Three slotted sensors stand beside a guide rail, and their thin leads lie in a groove under the passing guide blocks. The leads must be kept down there. Origin: rail's centreline at the middle of travel; x along the rail, y away from it, z from the rail's seat; mm.

- Rail edge at y 7.5; the seat's outer edge at y 33.
- Groove, y 10.5–17.5, with three bays, 24 long, at x −23, 38 and 99, reaching to y 27. Leads with plugs come up out of the bays.
- Sensors sit on this part: M3 threads below at x −53, 8 and 69, y 21.5 and 28.5. Each sensor's front is 11.5 before its screws.
- Guide blocks pass over y 0–17 at z 4.3.
- The sensors' flag travels with them at y 24.5–25.5, from z 10 up, over x −65 to 65.
- 60 a year, dry, some grease.

A flat strip of 1 mm stainless 304 does this: 180 long and 24 wide, from y 8.5 to 32.5. It stays 1 mm off the rail and leaves 3.3 mm under the guide blocks.

It needs no screws of its own. The sensors stand on it, and their six M3 screws pass through 3.4 mm holes and clamp it to the seat.

Over each bay is a window 24 x 10, set to y 19–29. That is outside the guide blocks' path, while the strip beside it roofs the groove. The flag does pass over the windows at x −23 and 38, 9 mm above the strip, so leads must stay below z 10 there. The window at x 99 lies beyond its travel. Corners are rounded to 2 mm, and the windows' edges are deburred on both faces after cutting, to spare the insulation.

Laser cutting gives outline, windows and holes in one pass. There is no bend, and passivating replaces paint, which would flake under the sensors.

The part in CadQuery (millimetres):

```python
"""Y lead cover. Here y is negative away from the rail: the brief's y 8.5 to 32.5 is drawn at -8.5 to -32.5."""

import cadquery as cq

CLEARANCE = {2: 2.4, 2.5: 2.9, 3: 3.4, 4: 4.5, 5: 5.5, 6: 6.6}


def row(count, pitch, middle=0):
    return [middle + pitch * (k - (count - 1) / 2) for k in range(count)]


def grid(xs, ys):
    return [(x, y) for x in xs for y in ys]


Y_STROKE = 110
SENSOR_OUT = 25
SENSOR_HOLE = 8
SENSOR_HOLES = 7
FLAG_L = 20
TRIP = 4
BAY_AT = 38
BAY_L = 24
LEAD_COVER_IN, LEAD_COVER_OUT, LEAD_COVER_RIM, WINDOW_OUT, WINDOW_W, WINDOW_R = 8.5, 32.5, 4, 24, 10, 2


def sensor_spots(stroke):
    return row(3, stroke / 2 - TRIP + FLAG_L / 2)


def bay_spots(stroke):
    return [u + BAY_AT for u in sensor_spots(stroke)]


def sensor_taps(stroke, across):
    return grid([u + SENSOR_HOLE for u in sensor_spots(stroke)], row(2, SENSOR_HOLES, across))


SHEET = 1


def lead_cover_ends(stroke):
    return sensor_spots(stroke)[0] - LEAD_COVER_RIM, bay_spots(stroke)[-1] + BAY_L / 2 + LEAD_COVER_RIM


stroke = Y_STROKE

start, end = lead_cover_ends(stroke)
cover = (
    cq.Workplane("XY")
    .moveTo((start + end) / 2, -(LEAD_COVER_IN + LEAD_COVER_OUT) / 2)
    .rect(end - start, LEAD_COVER_OUT - LEAD_COVER_IN)
    .pushPoints(grid(bay_spots(stroke), [-WINDOW_OUT]))
    .rect(BAY_L, WINDOW_W)
    .extrude(SHEET)
    .edges("|Z")
    .fillet(WINDOW_R)
    .faces(">Z")
    .workplane(origin=(0, 0, 0))
    .pushPoints(sensor_taps(stroke, -SENSOR_OUT))
    .hole(CLEARANCE[3])
)

result = cover
```
